The upper frame of a machine is bolted to its stand, rail on rail. At every bolt, each of the two rails needs a part inside it that keeps the bolt from squeezing the tube flat.

- Both rails are 304 tube, 25 mm high with 2 mm walls. They are drilled through to suit the part.
- An M8 bolt passes through the middle. Four bolts hold the frame, in two pairs 220 mm apart from front to back.
- Where the rails meet, their faces must lie flat on each other.
- Under the bolt's head and nut lie washers 21 mm across and 4 mm thick.
- A push of 150 N at the middle of the open door's handle, up to 410 mm above the joint, adds about 140 N to a bolt's tension.
- The part must not fall out or turn when the frame is unbolted.
- Splashes of water; no rust.
- Quantity: eight per machine, 1,600 a year.

The outside load is small: 150 N × 410 mm / 220 mm / 2 bolts = 140 N. What threatens the rails is the tightening of the bolt, which would dish their 2 mm walls. The sleeve carries that force straight from one face of the rail to the other.

It is a 25 mm length of 304 tube, equal to the rail's height, faced at both ends on the lathe. The 9 mm bore gives the M8 bolt 0.5 mm all round, so that four bolts find their holes in two welded frames. The outside is 12 mm, which leaves a 1.5 mm wall.

Both outer edges are chamfered by 0.8 mm. The welds lie in these chamfers and are dressed flush, so the rails meet flat. The chamfers leave only 0.7 mm of bare end face, but the weld fills them and the thick washers bridge sleeve and weld together. Welding also keeps the sleeve in its rail when the bolt is out.

CAD program (build123d, mm):

```python
"""Crush sleeve. Welded through a rail, so that the frame bolt can't flatten it"""

from build123d import *

TUBE = 25
WELD_CHAMFER = 0.8
CRUSH_D = 12
CRUSH_WALL = 1.5
UP = (Align.CENTER, Align.CENTER, Align.MIN)
Z = Vector(0, 0, 1)


def facing(point, axis, x_dir=None):
    """A place whose z points along axis."""
    return Plane(origin=point, z_dir=axis, x_dir=x_dir).location


def drill(d, depth, along, *mouths):
    with Locations(*[facing(m, along) for m in mouths]):
        Cylinder(d / 2, depth, align=UP, mode=Mode.SUBTRACT)


outside = CRUSH_D
bore = CRUSH_D - 2 * CRUSH_WALL
length = TUBE

with BuildPart() as bush:
    Cylinder(outside / 2, length, align=UP)
    chamfer(bush.edges().filter_by(GeomType.CIRCLE), WELD_CHAMFER)
    drill(bore, length, Z, (0, 0, 0))

result = bush.part
```
